Under a small camera quadcopter a tray holds the battery and is what the craft lands on, with 100 N in a hard landing that a normal pack must not feel. From the ground below the frame's centre (front −y), the frame plate's underside is at 36 mm, with slots of 3.2 x 5.6 mm through its 3 mm at (±20.3, ±17), and rails below it stop the pack's top at 32 mm. Packs are 72 x 35 x 28 mm, up to 75 x 37 x 31 mm for some makes, with all leads at the rear; a cell alarm of 33 x 11 x 23 mm, plus 6 mm of pins to the right, rides behind the pack, and at y = 0 a 16 x 1.2 mm strap, threaded through saddles under the plate, runs round pack and tray and holds them up. One hundred a year are needed, and parked cars reach 70 °C.

The pack lies in a 77 x 38 mm bed, which takes the largest make. A 7 mm foam pad at the bed's rear end fills the 5 mm that a 72 mm pack leaves; a 75 mm pack leaves 2 mm, and needs a 3 mm pad instead. The floor is 2.75 mm thick, with seats 1.5 mm deep for 4 mm foam pads that press a 28 mm pack against the rails.

Four posts, 2.6 x 9 mm, rise outside the bed and stand against the plate, so landings pass the pack by. Each bears on 3.4 x 2.6 = 8.8 mm² beside its slot: 2.8 MPa with 100 N shared. Their 4 mm tabs stop the tray sliding. A pack over about 29 mm thick lifts the posts off and takes the landing itself. It needs 2 mm floor pads instead, which squeeze flush with the floor: at 31 mm the tray then hangs 1.75 mm lower, and the tabs still hold by 1.75 mm below their chamfers. On the 4 mm pads, squeezed to 2.75 mm as under a 28 mm pack, they would hold by only 0.5 mm.

The strap lies in a groove 1.4 mm deep, clear of the ground. Behind the strap the sides drop to 12 mm for fingers. The alarm's pocket is open on the right for its plug. ABS stands the heat, and the tray prints on its sole.

The part in build123d (millimetres):

```python
"""Battery skid."""

from build123d import *

UP = (Align.CENTER, Align.CENTER, Align.MIN)
FIT = 0.2  # play between printed faces
WALL = 1.3  # two beads
LEAD_IN = 0.5
SKID_FLOOR = 2.75
BATTERY_L = 72
BATTERY_H = 28
BATTERY_Z = 4  # on its foam pads
RAIL_H = 4  # air between the pack and the plate
PLATE_Z = BATTERY_Z + BATTERY_H + RAIL_H
STRAP_T = 1.2
STRAP_WAY = 18
BED_L, BED_W, BED_FRONT = 77, 38, -37  # takes packs up to 75 x 37 x 31
BATTERY_Y, BATTERY_CORNER = BED_FRONT + BATTERY_L / 2, 3
BED_REAR = BED_FRONT + BED_L
PAD_W = 28
PAD_L = 14
PAD_SEAT_Z = 1.25
FLOOR_PAD_Y = 22
SKID_W, SKID_ROUND = BED_W + 2 * WALL, 5
SKID_NOSE_Y, SKID_NOSE_W, SKID_CHIN_Z, SKID_HEEL_Y = -54, 29, 19, -38.5
SKID_WAIST_H, SKID_SIDE_H, SKID_WALL_H, SKID_TAIL_H = 26, 12, 25, 10  # at the strap, behind it, behind the pack, behind the alarm
POST_Y, POST_L, POST_T, TAB_L, TAB_H = 17, 9, 2.6, 5, 4  # the posts stand against the plate; their tabs pass through it, and stay in it when the thickest pack holds the posts off
POST_X = (BED_W + POST_T) / 2
BALANCE_T = 4.1
ALARM_L = 33
ALARM_W = 11
ALARM_X = 1
ALARM_Y = BED_REAR + WALL
ALARM_ROW = 2.5
SKID_TAIL_Y = ALARM_Y + ALARM_W + 2 * FIT + WALL


def skid_section(y, width, sole):
    """The hull's filled outline at y, round at its lower corners."""
    with BuildSketch(mode=Mode.PRIVATE) as section:
        with Locations((0, sole)):
            Rectangle(width, PLATE_Z - sole, align=(Align.CENTER, Align.MIN))
        fillet(section.vertices().group_by(Axis.Y)[0], SKID_ROUND)
    return Plane.XZ.offset(-y) * section.sketch


with BuildPart() as skid:
    loft([skid_section(SKID_NOSE_Y, SKID_NOSE_W, SKID_CHIN_Z), skid_section(SKID_HEEL_Y, SKID_W, 0), skid_section(SKID_TAIL_Y, SKID_W, 0)], ruled=True)
    fillet(skid.faces().sort_by(Axis.Y)[0].edges().filter_by(lambda e: e.center().Z < PLATE_Z - 1), SKID_ROUND / 2)
    # hollow nose, and the bed of the battery
    loft([skid_section(SKID_NOSE_Y + WALL, SKID_NOSE_W - 2 * WALL, SKID_CHIN_Z + 1), skid_section(BED_FRONT - WALL, BED_W - 1, SKID_FLOOR)], mode=Mode.SUBTRACT)
    with BuildSketch(Plane.XZ.offset(-BED_REAR)):
        with Locations((0, SKID_FLOOR)):
            RectangleRounded(BED_W, 2 * PLATE_Z, BATTERY_CORNER, align=(Align.CENTER, Align.MIN))
    extrude(amount=BED_L, mode=Mode.SUBTRACT)
    with Locations((0, BED_FRONT, SKID_WALL_H)):  # air passes over its front wall
        Box(BED_W - 1, 3 * WALL, PLATE_Z, align=UP, mode=Mode.SUBTRACT)
    with BuildSketch(Plane.XY.offset(PAD_SEAT_Z)):  # seats of the foam pads
        with Locations((0, BATTERY_Y)), GridLocations(0, 2 * FLOOR_PAD_Y, 1, 2):
            RectangleRounded(PAD_W + 2, PAD_L + 8, 2)
    extrude(amount=SKID_FLOOR, mode=Mode.SUBTRACT)
    # the sides are low at the strap and where fingers take the pack
    inner, outer = POST_Y - POST_L / 2, POST_Y + POST_L / 2
    with BuildSketch(Plane.YZ):
        Polygon((-inner, PLATE_Z), (-inner, SKID_WAIST_H), (inner, SKID_WAIST_H), (inner, PLATE_Z), align=None)
        Polygon((outer, PLATE_Z), (outer, SKID_WAIST_H), (outer + 6, SKID_SIDE_H), (BED_REAR - 6, SKID_SIDE_H), (BED_REAR, SKID_WALL_H), (ALARM_Y, SKID_WALL_H),
                (SKID_TAIL_Y - WALL, SKID_TAIL_H), (SKID_TAIL_Y, SKID_TAIL_H), (SKID_TAIL_Y, PLATE_Z), align=None)
    extrude(amount=SKID_W, both=True, mode=Mode.SUBTRACT)
    # four posts take a landing past the pack into the plate, and their tabs place the skid
    with BuildSketch(Plane.XZ.offset(-POST_L / 2), mode=Mode.PRIVATE) as post:
        Polygon((BED_W / 2, SKID_ROUND + 1), (SKID_W / 2, SKID_ROUND + 1), (BED_W / 2 + POST_T, SKID_SIDE_H), (BED_W / 2 + POST_T, PLATE_Z), (BED_W / 2, PLATE_Z), align=None)
        mirror(about=Plane.YZ)
    for y in (-POST_Y, POST_Y):
        extrude(Pos(0, y) * post.sketch, POST_L, dir=(0, -1, 0))
    with Locations((0, 0, PLATE_Z)), GridLocations(2 * POST_X, 2 * POST_Y, 2, 2):
        Box(POST_T, TAB_L, TAB_H, align=UP)
    chamfer(skid.edges().group_by(Axis.Z)[-1], LEAD_IN)
    # pocket of the voltage alarm, open on the right for its pins and plug
    with Locations((ALARM_X, ALARM_Y, SKID_FLOOR)):
        Box(ALARM_L + 2 * FIT, ALARM_W + 2 * FIT, PLATE_Z, align=(Align.CENTER, Align.MIN, Align.MIN), mode=Mode.SUBTRACT)
        Box(SKID_W, ALARM_ROW + BALANCE_T, PLATE_Z, align=(Align.MAX, Align.MIN, Align.MIN), mode=Mode.SUBTRACT)
    # the strap runs in a groove, clear of the ground
    Box(SKID_W, STRAP_WAY, STRAP_T + FIT, align=UP, mode=Mode.SUBTRACT)

result = skid.part
```
